Keeps water and dust (IP65) out of a speed controller's case, which is closed by two separate lids.

- Datum: motor axis, and the case's rim as height zero.
- Case: x = -90 to 54.6, y = ±33.5, corners 7 mm, all at its floor. Draft takes 0.4 mm off each side up to the rim, which is about 1.6 mm thick.
- Lid one: the motor's flat base, a disc of 54 mm radius.
- Lid two: a cover over the rear, ending in an arc of 60 mm radius round the motor.
- Both rest on metal bosses 1.9 mm above the rim.
- Controller: flat top 9.3 mm below the rim. Two 13 mm capacitors at (-75, ±8) and a plug 9 x 30 mm at x = -44 stand up past the rim.
- Cover screws: M3 at (-83, ±26.5), in filled corners that reach 2.8 mm past the screws' axes at the rim. Their bosses are 5.6 mm across.
- -10 to 40 °C, vibration. 6,000 a year.

Two lids meet over one opening, so a plain rim gasket would leak along the arc between them. I make one EPDM moulding that follows the rim and also bridges that arc.

The flange is 2.5 mm thick in a 1.9 mm gap. The bosses set the squeeze at 0.6 mm, however hard the screws are tightened.

The motor's opening has a radius of 51 mm. This leaves a 3 mm band under the motor's base and just passes the plug. A second opening, 40 mm wide, lets the capacitors through. Between the two lies a web 13.5 mm wide at its middle, which both lids press on.

Unsupported, that web would sag and lose its pressure. A curved rib 3 mm wide therefore stands under it, 9.3 mm down to the controller's top.

A lip reaches 2 mm into the case and grips its walls by 0.25 to 0.3 mm. At the front the flange alone spans the corners outside the round base. No lid presses it onto the rim for about 32 mm round each front corner, nor for about 12 mm on each side between the lids, so water could pass under it there. At assembly the flange is therefore glued down on those stretches of the rim with chloroprene contact adhesive, since silicone sealant sticks poorly to EPDM. A seal that is peeled off to change the controller must be replaced.

Under the base's edge at the front corners the flange would sag as the web would. A further rib stands under each, from 51 to 54 mm radius, 3 mm inside the case's outline and 9.3 mm down to the controller. It stops 8 mm from the middle of the front, where the base already presses the flange onto the rim.

The holes for the cover screws are 5.2 mm across, and grip the 5.6 mm bosses by 0.2 mm all round. Holes of 6 mm would open up to 0.16 mm past the filled corners, and let water that creeps down a screw into the case. A recess 0.6 mm deep round each hole keeps the rubber off the boss's top, so the cover still seats on metal.

On the bosses' inner sides no metal backs the flange, so the cover may press it too lightly to stop water that creeps over its top. Each cover screw must therefore have silicone sealant under its head, renewed whenever the cover has been off.

The part in build123d (millimetres):

```python
"""Case seal. The motor's axis is x = y = 0; the case's rim, the brief's height zero, lies at z = 45.1."""

from build123d import *

CAST_WALL = 1.8
CASE_X, CASE_HALF, CASE_Z, CASE_CORNER = (-90, 54.6), 33.5, (23, 47), 7
CASE_WALL, CONTROLLER_T = 1.5, 11
SEAL_T, SEAL_GAP, SEAL_LIP, SEAL_GRIP, SEAL_BAND = 2.5, 1.9, 2, 0.2, 3  # the case's seal: its flange is squeezed by 0.6, and its lip grips the walls
CASE_FLOOR, RIM_Z = CASE_Z[0] + CAST_WALL, CASE_Z[1] - SEAL_GAP
COVER_SCREWS = [(-83, 26.5), (-83, -26.5)]
MOTOR_D = 117
CARRIER_R = 54
ADD, CUT, KEEP = Mode.ADD, Mode.SUBTRACT, Mode.INTERSECT


def corners(x0, x1, y0, y1):
    return [(x0, y0), (x1, y0), (x1, y1), (x0, y1)]


def level(z, down=False):
    return Plane((0, 0, z), (1, 0, 0), (0, 0, -1 if down else 1))


def outline(points, plane=Plane.XY, corner=0):
    """A polygon with rounded corners, as a sketch."""
    turn = sum(a[0] * b[1] - a[1] * b[0] for a, b in zip(points, points[1:] + points[:1]))
    with BuildSketch(plane) as sketch:
        Polygon(*(points if turn > 0 else points[::-1]), align=None)
        if corner:
            fillet(sketch.vertices(), corner)
    return sketch.sketch


def prism(points, plane, height, draft=0, corner=0, both=False, mode=ADD):
    """Extrudes a polygon along the plane's normal; with draft it narrows as it goes."""
    if height < 0:
        plane, points = Plane(plane.origin, plane.x_dir, -plane.z_dir), [(x, -y) for x, y in points]
    extrude(outline(points, plane, corner), abs(height), taper=draft, both=both, mode=mode)


def case_plan(inset):
    return corners(CASE_X[0] + inset, CASE_X[1] - inset, inset - CASE_HALF, CASE_HALF - inset)


def cover_posts(play=0):
    """The corners of the case that are filled for the cover's screws."""
    for x, y in COVER_SCREWS:
        s = 1 if y > 0 else -1
        prism(corners(x - 12, x + 3.3 + play, y - s * (3.3 + play), y + s * 12), level(CASE_Z[0]), CASE_Z[1] - CASE_Z[0], 1.2, 3, mode=CUT)


CONTROLLER_TOP = CASE_FLOOR + CONTROLLER_T

inner, lip, arc = CARRIER_R - SEAL_BAND, CASE_WALL + 0.4 - SEAL_GRIP, (CARRIER_R + MOTOR_D / 2 + 2) / 2
with BuildSketch(level(CONTROLLER_TOP)) as rib:  # stands on the controller, and backs the web
    Circle(arc + SEAL_BAND / 2)
    Circle(arc - SEAL_BAND / 2, mode=CUT)
    add(outline(corners(CASE_X[0], 0, 3 - CASE_HALF, CASE_HALF - 3)), mode=KEEP)
with BuildSketch(level(CONTROLLER_TOP)) as front_ribs:  # back the flange under the motor's edge at the front corners
    Circle(CARRIER_R)
    Circle(inner, mode=CUT)
    add(outline(corners(0, CASE_X[1] - 3, 3 - CASE_HALF, CASE_HALF - 3)), mode=KEEP)
    Rectangle(2 * CARRIER_R, 16, mode=CUT)  # in the middle the rim itself backs the flange
with BuildSketch(level(CONTROLLER_TOP)) as openings:
    Circle(inner)
    add(outline(case_plan(lip + 2)), mode=KEEP)
    add(outline(corners(CASE_X[0] + lip + 2, -MOTOR_D / 2 - 6, -20, 20), corner=3))
with BuildPart() as seal:
    prism(case_plan(lip), level(RIM_Z), -SEAL_LIP, corner=CASE_CORNER - lip)
    cover_posts(0.1)
    extrude(rib.sketch, RIM_Z - CONTROLLER_TOP)
    extrude(front_ribs.sketch, RIM_Z - CONTROLLER_TOP)
    prism(case_plan(0.45), level(RIM_Z), SEAL_T, corner=CASE_CORNER - 0.45)  # glued to the rim where no lid presses it
    extrude(openings.sketch, CASE_Z[1], mode=CUT)
    with Locations(*[(x, y, RIM_Z + SEAL_T) for x, y in COVER_SCREWS]):
        CounterBoreHole(2.8 - SEAL_GRIP, 3, SEAL_T - SEAL_GAP)  # grips the 5.6 mm boss, and stays off its top

result = seal.part
```
